The nose of a robotic mower rolls on small plastic wheels, and this part is the axle of one. The wheel is 42 mm wide and turns on two bearing lands of 6.3 mm bore, each 5 mm long, at its ends. The moulded fork's inner faces are 43 mm apart. Measured from the middle, each arm has a 5.95 mm bore from 21.5 to 30 mm, and then a 9.4 mm counterbore out to its face at 39 mm. The axle goes in from one side, must not turn or creep out, and nothing may stand out of the arms to catch grass. At worst the wheel carries 75 N upward and 95 N backward together, in wet grit. Yearly quantity: 40,000.

Together the loads make 121 N, or 60 N at each bearing land. The lever from land to arm is about 7 mm, so a 6 mm pin sees 60 x 7.25 / 21 = 21 MPa. Strength is no concern; rust and creeping out are.

I use stainless 304, since rust would grind the plastic bores. A plain dowel could be pressed too far or wander, and a clip would need a groove and could catch grass. A head settles where the pin stops. It is 8.5 mm across and 1.5 mm high, and sits on the floor of the counterbore, well below the arm's face. Cold heading forms it from wire with almost no waste.

The shank is 60 mm long, so it fills both bores and ends level with the far counterbore's floor. A 7 mm knurl under the head bites into the near arm and stops the pin from turning, while the wheel runs on the smooth part. The tip has a 0.6 mm chamfer to find the second bore.

The part in OpenSCAD (millimetres):

```openscad
// Caster pin. The 7 mm knurl under its head, where it is pressed into the fork, is not drawn.

$fn = 96;

PIN_D = 6;
PIN_L = 60;
PIN_HEAD = [8.5, 1.5];

r = PIN_D / 2;
end = PIN_L / 2;
head = PIN_HEAD[0];
high = PIN_HEAD[1];

// A profile of [r, z] corners revolved about z.
module turned(profile) {
    rotate_extrude() polygon(profile);
}

module pin() {
    turned([
        [0, -end],
        [r - 0.6, -end],
        [r, 0.6 - end],
        [r, end],
        [head / 2, end],
        [head / 2, end + high - 0.4],
        [head / 2 - 0.4, end + high],
        [0, end + high]
    ]);
}

pin();
```
